- Sits on the motor shaft of a cryopump's drive and lifts the rocker of the helium inlet valve once a turn. We need 1,200 a year.
- Datum: the shaft's shoulder, 15 mm in diameter, against which the part rests.
- Shaft: 12 mm, with a 4 mm key that stands 1.5 mm proud.
- Crank: slides on after this part and rests against it, 13.5 mm from the datum.
- Rocker: runs on a 6805 ball bearing (25 x 37 x 7, inner ring 28.8 mm outside), centred 3.5 mm from the datum.
- Throw: 1.5 mm, pointing away from the key.
- Load: 190 N from the rocker, 72 times a minute for three years.
- Dry helium. Nothing may work loose, since the drive is sealed between overhauls.

This part sets the valve's timing and also spaces the crank from the shaft's shoulder, so its length is 13.5 mm. I turn it from 42CrMo4 and ream the 12 mm bore 1.5 mm off centre.

The 7 mm next to the shoulder is the bearing's seat, ground to 25.01 mm for a light press fit. The rest is a 28 mm collar. It stops the bearing and touches only the inner ring, which is 28.8 mm outside.

The collar is 6.5 mm long because it also holds two M4 set screws, one opposite the key and one at right angles to it. They take up the play on the shaft, which the reversing load would otherwise hammer. The same load could shake them loose, so they are locked with thread-locking adhesive.

With the throw pointing away from the key, the keyway falls on the thin side. 3.0 mm of steel remains between its corners and the bearing seat. The torque is small: 190 N x 1.5 mm = 0.29 N·m.

The model, in CadQuery:

```python
"""Eccentric.

z runs along the shaft toward its shoulder, the datum, which is at z = 37; the crank rests against the end at z = 23.5.
The bearing seat is centred on x = 0, the shaft on x = -1.5.
"""

import cadquery as cq

CAM_THROW = 1.5
SHAFT_D = 12
KEYWAY_W = 4.02
KEYWAY_TO = 7.8
CAM_SEAT = 25.01
ECCENTRIC_SCREW = 27

eccentric = (
    cq.Workplane("XY", origin=(0, 0, 23.5))
    .circle(28 / 2)
    .extrude(6.5)
    .faces(">Z")
    .workplane(origin=(0, 0, 0))
    .circle(CAM_SEAT / 2)
    .extrude(7)
)

shaft_hole = cq.Workplane("XY", origin=(-CAM_THROW, 0, 23.5)).circle(SHAFT_D / 2).extrude(13.5)
keyway = cq.Workplane("XY", origin=(-CAM_THROW - KEYWAY_TO, 0, 0)).box(
    KEYWAY_TO, KEYWAY_W, 100, centered=(False, True, True)
)

# M4 screw holes, both running into the shaft hole
back_screw = cq.Workplane("XZ", origin=(-CAM_THROW, 14, ECCENTRIC_SCREW)).circle(4 / 2).extrude(9)
side_screw = cq.Workplane("YZ", origin=(14, 0, ECCENTRIC_SCREW)).circle(4 / 2).extrude(-10.5)

result = eccentric.cut(shaft_hole).cut(back_screw).cut(side_screw).cut(keyway)
```
